Job: the tilting body of a robot wrist. It carries the tool reducer and houses the gears that drive it. Datum: crossing of tilt axis (y) and tool axis, tool toward -x.

It swings ±120° between cheeks 86 apart; the fork's root is 71 behind the tilt axis. On +y sits the tilt reducer's output: face y 28, 44 across, six M3 on 31, inside a 52 mm nose. On -y a journal enters with a 23 mm spigot, three M3 on 31. The tool reducer seats at x -46: flange 84, body 54 x 7, twelve M3 on 77. A pinion shaft runs along x at y -22 in a bearing sleeve 23 x 11, between x -18 and -29, with a mitre pair behind it at x 0. A fixed 12 mm tube on the tool axis is held at its rear, x 19 to 36.

A 6 mm pin in the -y cheek, 31 ahead of the tilt axis, must be caught at both ends of the swing. Peak tilt torque 30 N m, tool 18. Gears run in grease. 1,500 a year.

Bores from three directions meet in one grease-filled room, so I cast the room with a sand core and machine the seats: A356, gravity die cast, T6. The body is 83 mm wide, 1.5 mm clear of each cheek, with a radius of 38 to 39 mm at the back.

The tilt reducer covers its own side. Its six screws therefore go in from the -y face through 6 mm passages and clamp a 7 mm wall. Each carries 30 / 0.0155 / 6 = 323 N at peak torque.

The pinion's sleeve slides into a 23 mm seat from the tool side and rests on its floor at x -18. A set screw from the underside holds it, so the pinion comes out without disturbing the cross shaft.

The tube is pressed into a reamed socket 17 mm deep, cut from the same side as the tool reducer's seat to keep them in line. An arc groove, 8 wide and 5 deep, takes the stop pin and a buffer at either end.

The model, in CadQuery:

```python
"""Wrist body."""

import math
import cadquery as cq

RANGES = {1: (-170, 170), 2: (-120, 110), 3: (-65, 195), 4: (-190, 190), 5: (-120, 120), 6: (-360, 360)}
STOP_PINS = {1: (12, 28), 5: (6, 16)}
STOP_AT = {1: (64, 180), 3: (57, 175), 5: (31, 180)}  # radius and angle of each joint's stop; joint 5 is the tilt
STOP_GROOVES, OVERTRAVEL = {1: (12, 20), 5: (8, 5)}, {2: 0.4, 3: 0.4, 5: 0.4}  # width and depth; free degrees past the range
MARK, MARK_DEPTH, MARK_LENGTH = 4, 1.5, 5
WAYS = {"+x": (1, 0, 0), "-x": (-1, 0, 0), "+y": (0, 1, 0), "-y": (0, -1, 0), "+z": (0, 0, 1), "-z": (0, 0, -1)}
CENTRE = [(0, 0)]
STOCK = 1.5
PRINT = 16
DRAFT = math.tan(math.radians(1.2))
LEAD = 0.4
PITCH = {3: 0.5, 4: 0.7, 5: 0.8, 6: 1, 12: 1}
CLEAR = {3: 3.4, 4: 4.5, 5: 5.5, 6: 6.6}
COUNTERBORE = {3: 6, 4: 8, 5: 9.5}


def polar(r, angle, centre=(0, 0)):
    return centre[0] + r * math.cos(math.radians(angle)), centre[1] + r * math.sin(math.radians(angle))


def arc_angle(length, r):
    return math.degrees(length / r)


def bolt_circle(d, count, start=0):
    return [polar(d / 2, start + 360 * k / count) for k in range(count)]


FLAT = 0.5
R5 = {"nose": 52, "outz": 27, "outd": 44, "opcd": 31, "on": 6}  # high-torque unit 14
R6 = {"pcd": 77, "n": 12, "body": 54, "depth": 7}  # hollow wrist unit 14
OUTPUT_PILOT = 2
WRIST_HALF, WRIST_R, WRIST_FRONT_D, J6_SEAT = 41.5, 38, 86, -46
GEAR_MODULE = 0.8
WHEEL_TEETH = 30
PINION_TEETH = 25
LAY = -GEAR_MODULE * (WHEEL_TEETH + PINION_TEETH) / 2  # y of the pinion shaft
MITRE_HUB = 17
GEAR_SHIM = (6, 8, 1)
MITRE_BACK = MITRE_HUB + GEAR_SHIM[2]
GEAR_SLEEVE_D, GEAR_SLEEVE_LENGTH, SLEEVE_SCREW, MITRE_ROOM = 23, 11, 4.5, 23  # a set screw from the wrist's underside holds the sleeve on its seat's floor
J5_JOURNAL_SCREWS = bolt_circle(31, 3)
J5_BUFFER = (9, 7, 4.8)
TUBE_SEAT = (19, 36)
TUBE_BOSS = 20
WRIST_TUBE = (12, 1, 110)
PIN_PRESS = 0.03


def level(axis, height):
    """The workplane across an axis. Its two coordinates are (y, z), (x, z) or (x, y)."""
    origin = tuple(height * c for c in WAYS["+" + axis])
    return cq.Workplane({"x": "YZ", "y": "XZ", "z": "XY"}[axis], origin=origin)


def tangent(first, second, inset=0):
    """The ends of the straight from one circle (u, v, r) to the next."""
    (au, av, ra), (bu, bv, rb) = [(u, v, r - inset) for u, v, r in (first, second)]
    heading = math.atan2(bv - av, bu - au) + math.asin((ra - rb) / math.hypot(bu - au, bv - av))
    out_u, out_v = math.sin(heading), -math.cos(heading)
    return (au + out_u * ra, av + out_v * ra), (bu + out_u * rb, bv + out_v * rb)


def outline(plane, circles, inset=0):
    """A closed run of arcs and tangents, anticlockwise round circles (u, v, r)."""
    runs = [tangent(a, b, inset) for a, b in zip(circles, circles[1:] + circles[:1])]
    path = plane.moveTo(*runs[0][0])
    for (_, q), (following, _) in zip(runs, runs[1:] + runs[:1]):
        path = path.lineTo(*q).tangentArcPoint(following, relative=False)
    return path.close()


DRILL_POINT = math.tan(math.radians(20)) / 2  # length of a 140 degree point, in diameters
TAP_RUNOUT = 2  # pitches under a thread


def sunk(way, top, side, points=CENTRE):
    """Round holes with a side of (radius, depth) corners, in a face that looks along way."""
    profile = [(0, 0)] + [(r, -depth) for r, depth in side]
    hole = cq.Workplane("XZ").polyline(profile).close().revolve(360, (0, 0), (0, 1)).val()
    face = level(way[1], top).plane
    places = [cq.Plane(face.toWorldCoords(p), face.xDir, cq.Vector(*WAYS[way])) for p in points]
    return cq.Workplane("XY").newObject([hole.moved(place.location) for place in places])


def bore(way, top, bottom, d, points=CENTRE):
    depth = abs(top - bottom)
    return sunk(way, top, [(d / 2, 0), (d / 2, depth), (0, depth)], points)


def seat(way, top, bottom, d, points=CENTRE):
    """A bore with a lead at its mouth."""
    r, depth = d / 2, abs(top - bottom)
    return sunk(way, top, [(r + LEAD, 0), (r, LEAD), (r, depth), (0, depth)], points)


def tapped(way, top, d, points, depth):
    core, end = d - PITCH[d], depth + TAP_RUNOUT * PITCH[d]
    side = [(d / 2, 0), (d / 2, depth), (core / 2, depth), (core / 2, end), (0, end + core * DRILL_POINT)]
    return sunk(way, top, side, points)


def stop_groove(plane, j, start, end):
    """An arc groove between the centres of its round ends."""
    width, depth = STOP_GROOVES[j]
    r, middle = STOP_AT[j][0], (start + end) / 2
    inner, outer = r - width / 2, r + width / 2
    return (
        plane.moveTo(*polar(outer, start))
        .threePointArc(polar(outer, middle), polar(outer, end))
        .threePointArc(polar(width / 2, end + 90, polar(r, end)), polar(inner, end))
        .threePointArc(polar(inner, middle), polar(inner, start))
        .threePointArc(polar(width / 2, start - 90, polar(r, start)), polar(outer, start))
        .close()
        .extrude(-depth)
    )


def zero_mark(plane, r, length=MARK_LENGTH):
    """A notch in the underside of a rim of radius r."""
    across = 1.5 * MARK + MARK_DEPTH
    return plane.center(0, MARK_DEPTH - r - across / 2).slot2D(across, MARK, 90).extrude(length)


J5_FLANGE = 55
J5_OUTPUT, J5_SCREW_SEAT, GEAR_FLOOR = J5_FLANGE - R5["outz"], 21, -MITRE_BACK - GEAR_SLEEVE_LENGTH
SLEEVE_SET, SLEEVE_FLAT = [(-MITRE_BACK - SLEEVE_SCREW, LAY)], FLAT - GEAR_SLEEVE_D / 2
J5_STRIKE = RANGES[5][1] + OVERTRAVEL[5]
J5_BUFFER_SPAN = arc_angle(STOP_PINS[5][0] / 2 + J5_BUFFER[0] - STOP_GROOVES[5][0] / 2, STOP_AT[5][0])  # from the pin's centre to that of the round end


def wrist_outside():
    r, half = WRIST_FRONT_D / 2, WRIST_HALF + STOCK
    circles = [(0, 0, WRIST_R), (-50, WRIST_R - 9, 10), (-50, 9 - WRIST_R, 10)]
    # drafted both ways from its middle
    rows = [outline(level("y", y), circles, abs(y) * DRAFT - 1).val() for y in (-half, 0, half)]
    body = cq.Workplane(obj=cq.Solid.makeLoft(rows, True)).faces("|Y").edges().fillet(5)
    envelope = (
        cq.Workplane("XY")
        .polyline([(50, 0), (50, 60), (-2, 60), (-36, r - 1), (-52, r - 1), (-52, 0)])
        .close()
        .revolve(360, (0, 0), (1, 0))
    )
    front = (
        cq.Workplane("XZ")
        .polyline([(-26, 0), (-26, r - 6), (-35, r - 0.3), (-52, r - 0.3), (-52, 0)])
        .close()
        .revolve(360, (0, 0), (1, 0))
    )
    # drive side, journal side and J6 reducer face
    faced = cq.Workplane("XY", origin=(J6_SEAT, 0, 0)).box(100, 2 * WRIST_HALF, 100, centered=(False, True, True))
    return body.intersect(envelope).union(front).intersect(faced)


def wrist_core():
    # grease room
    core = (
        outline(level("y", 16), [(0, 0, WRIST_R - 9), (-27, 19, 8), (-27, -19, 8)])
        .extrude(47)
        .faces("|Y")
        .edges()
        .fillet(4)
    )
    # boss of the bearing sleeve and its set screw
    sleeve_boss = (
        cq.Workplane("XY")
        .box(-15 - J6_SEAT, 27, 17 + WRIST_R, centered=False)
        .edges("|Y")
        .fillet(3)
        .translate((J6_SEAT, -35, -WRIST_R))
    )
    length = WRIST_R - TUBE_SEAT[0]
    tube_boss = sunk("+x", WRIST_R, [(TUBE_BOSS / 2 + 4 * DRAFT * length, 0), (TUBE_BOSS / 2, length), (0, length)])
    return (
        core.cut(sleeve_boss)
        .cut(tube_boss)
        .union(bore("-x", J6_SEAT - PRINT - 10, GEAR_FLOOR - STOCK, R6["body"] - 2 * STOCK))
        .union(bore("-y", -WRIST_HALF - PRINT, 0, MITRE_ROOM - 4))
    )


output_screws = bolt_circle(R5["opcd"], R5["on"], 30)
WRIST_CUTS = [
    # room for the J5 reducer
    bore("+y", WRIST_HALF, J5_OUTPUT + OUTPUT_PILOT, R5["nose"] + 2),
    # J5 output and its screws
    seat("+y", J5_OUTPUT + OUTPUT_PILOT, J5_OUTPUT, R5["outd"]),
    bore("+y", J5_OUTPUT, J5_SCREW_SEAT - 1, CLEAR[3], output_screws),
    # way for the output screws
    bore("-y", -WRIST_HALF, J5_SCREW_SEAT, COUNTERBORE[3], output_screws),
    # J5 journal
    seat("-y", -WRIST_HALF, LAY + 2, MITRE_ROOM),
    tapped("-y", -WRIST_HALF, 3, J5_JOURNAL_SCREWS, 7.5),
    stop_groove(level("y", -WRIST_HALF), 5, *[STOP_AT[5][1] + side * (J5_STRIKE + J5_BUFFER_SPAN) for side in (-1, 1)]),
    # way for the key, sleeve's set screw
    bore("-z", -WRIST_R - 2, SLEEVE_FLAT - 8, 5, SLEEVE_SET),
    tapped("-z", SLEEVE_FLAT - 8, 3, SLEEVE_SET, 9),
    # zero marks of J5 and J6
    zero_mark(level("y", WRIST_HALF), WRIST_R, length=2 * MARK_LENGTH),
    zero_mark(level("x", J6_SEAT), WRIST_FRONT_D / 2),
    # J6 reducer
    seat("-x", J6_SEAT, J6_SEAT + R6["depth"] + 1, R6["body"]),
    # gear wheel room, pinion room, mitre gear room
    bore("-x", GEAR_FLOOR - 2, GEAR_FLOOR + 0.5, 30),
    bore("-x", J6_SEAT, GEAR_FLOOR, GEAR_SLEEVE_D + 1, [(LAY, 0)]),
    bore("-x", GEAR_FLOOR, -3, GEAR_SLEEVE_D - 1.2, [(LAY, 0)]),
    # bearing sleeve
    seat("-x", GEAR_FLOOR, -MITRE_BACK, GEAR_SLEEVE_D, [(LAY, 0)]),
    # J6 reducer screws
    tapped("-x", J6_SEAT, 3, bolt_circle(R6["pcd"], R6["n"], 180 / R6["n"]), 7.5),
    # wrist tube, way for tool lines
    bore("-x", *TUBE_SEAT, WRIST_TUBE[0] - PIN_PRESS),
    bore("-x", TUBE_SEAT[1], WRIST_R + 2, WRIST_TUBE[0] - 2 * WRIST_TUBE[1]),
]

piece = wrist_outside().cut(wrist_core())
for cut in WRIST_CUTS:
    piece = piece.cut(cut, clean=False)

result = piece
```
